A spring cable reel of up to 20 kg has to hang beside a 200 mm high box beam on a travelling bridge. Taking the top edge of the beam's side as datum, the reel's centre lies 190 mm out and 185 mm down, and its axis runs along the beam. The reel is 340 mm in diameter. It offers a flat hub face, 140 mm across, with four M8 threads on a 110 mm circle and a 30 mm cable inlet in the middle. An oil pan covers the space above the beam's top level. The reel's middle is 65 mm from its hub face. The air is damp, and 24 are made yearly.

The reel's weight, 200 N at 190 mm, gives only 38 N m at the beam, so a flat plate on edge is enough. It is laser-cut from 8 mm S355, which welds readily to the beam.

The root is 170 mm high and stays 15 mm clear of the beam's top and bottom edges, which keeps the weld off the corners and the plate below the oil pan. From there the outline slopes down to a pad that reaches 70 mm from the reel's centre on each side, matching the hub face.

Four 9 mm holes take the M8 bolts. A 40 mm hole lets the 30 mm cable inlet through with 5 mm all round. The reel's overhang twists the plate with 13 N m, which causes less than 4 MPa.

The part in CadQuery (millimetres):

```python
"""Reel plate. The top edge of the beam's side is at x = -75, y = -320; the reel hangs toward -x, and y points up."""

from math import cos, radians, sin
import cadquery as cq

CLEAR = {3: 3.2, 4: 4.5, 5: 5.5, 6: 6.6, 8: 9, 10: 11, 12: 13.5, 14: 16, 16: 17.5, 20: 22}
GIRDER_W, GIRDER_H = 150, 200
SHAFT_H = 320
REEL_AT = (-265, -SHAFT_H - 185)
REEL_PLATE_T = 8
REEL_CIRCLE = 110


def circle_of(diameter, count, start=45):
    return [(diameter / 2 * cos(radians(start + k * 360 / count)), diameter / 2 * sin(radians(start + k * 360 / count))) for k in range(count)]


(x, y), root = REEL_AT, -GIRDER_W / 2
result = (
    cq.Workplane("XY")
    .polyline([(root, -SHAFT_H - GIRDER_H + 15), (root, -SHAFT_H - 15), (x - 70, y + 70), (x - 70, y - 70), (x + 70, y - 70)])
    .close()
    .center(x, y)
    .circle(20)
    .pushPoints(circle_of(REEL_CIRCLE, 4))
    .circle(CLEAR[8] / 2)
    .extrude(REEL_PLATE_T)
)
```
